- Connects a turning crank to the rocker that swings a toy robot's arm, one on each side: 200,000 a year.
- Datum: rocker axis. The crank axis lies 14.8 mm behind it and 27 mm below.
- Crank pin: 5 mm across, on a radius of 3.5. Rocker pin: 4.4 mm across, on a radius of 11.3. Both are acetal.
- Both pins offer 3.4 mm between the face behind the rod and the screw head's flange in front.
- A coil spring, 14.4 mm across, lies round the rocker axis, beside the rod.
- The rocker must swing about 36°, with the rod never more than 30° off square to it.
- Motion: 53 turns a minute, greased, indoors.
- Load: a clutch in the arm slips at about 0.22 N m on the rocker's axis.

The clutch limits the force. With the rod 28° off square, 0.22/(0.0113 x 0.88) gives 22 N. That is small, so wear and easy moulding set the sizes.

The pins' centres are 27.5 mm apart in the rod. Over a turn it then stands between 77° and 118° to the rocker, within the limit. The rocker swings 36°.

I mould it in acetal. On acetal pins it squeaks and wears if it runs dry, but at this load and speed grease is enough, so the eyes need no bushes. They are 5.2 and 4.6 mm, 0.2 over their pins, with 1.4 mm of wall. At the weakest section two such walls, 2.8 mm thick, carry the 22 N at about 3 MPa. The smaller eye, 7.4 mm across outside, clears the spring by 0.4 mm, so its wall must not grow.

The bar between them is 5.4 mm wide. A thickness of 2.8 mm leaves 0.6 mm of end play in all. The rod is flat, so it lies in one half of the mould.

The part in FreeCAD (millimetres):

```python
"""Arm rod. The origin is the middle of the crank pin's eye, on the face toward the crank; the rocker pin's eye lies along +X."""

import math
import FreeCAD as App
import Part
from FreeCAD import Vector

PLAY = 0.2  # on the diameter, in running fits
LINK_WIDE = 5.4
LINK_X0, LINK_X1 = 19.9, 22.7  # the rod's two faces in the toy, measured from the toy's middle; only their distance is used here
CRANK_PIN = 5
ROCKER_PIN = 4.4
ROD_L = 27.5
EYE_WALL = 1.4


def bar_link(length, pins, thick):
    half = LINK_WIDE / 2
    r0, r1 = [(pin + PLAY) / 2 + EYE_WALL for pin in pins]
    # where the bar's sides run into the eyes
    x0 = math.sqrt(r0**2 - half**2)
    x1 = length - math.sqrt(r1**2 - half**2)
    a, b = Vector(x0, -half, 0), Vector(x1, -half, 0)
    c, d = Vector(x1, half, 0), Vector(x0, half, 0)
    outline = Part.Wire([
        Part.LineSegment(a, b).toShape(),
        Part.Arc(b, Vector(length + r1, 0, 0), c).toShape(),
        Part.LineSegment(c, d).toShape(),
        Part.Arc(d, Vector(-r0, 0, 0), a).toShape(),
    ])
    link = Part.Face(outline).extrude(Vector(0, 0, thick))
    for along, pin in zip((0, length), pins):
        link = link.cut(Part.makeCylinder((pin + PLAY) / 2, thick + 2, Vector(along, 0, -1)))
    return link


def make_arm_rod():
    return bar_link(ROD_L, (CRANK_PIN, ROCKER_PIN), LINK_X1 - LINK_X0)


result = make_arm_rod()
Part.show(result)
```
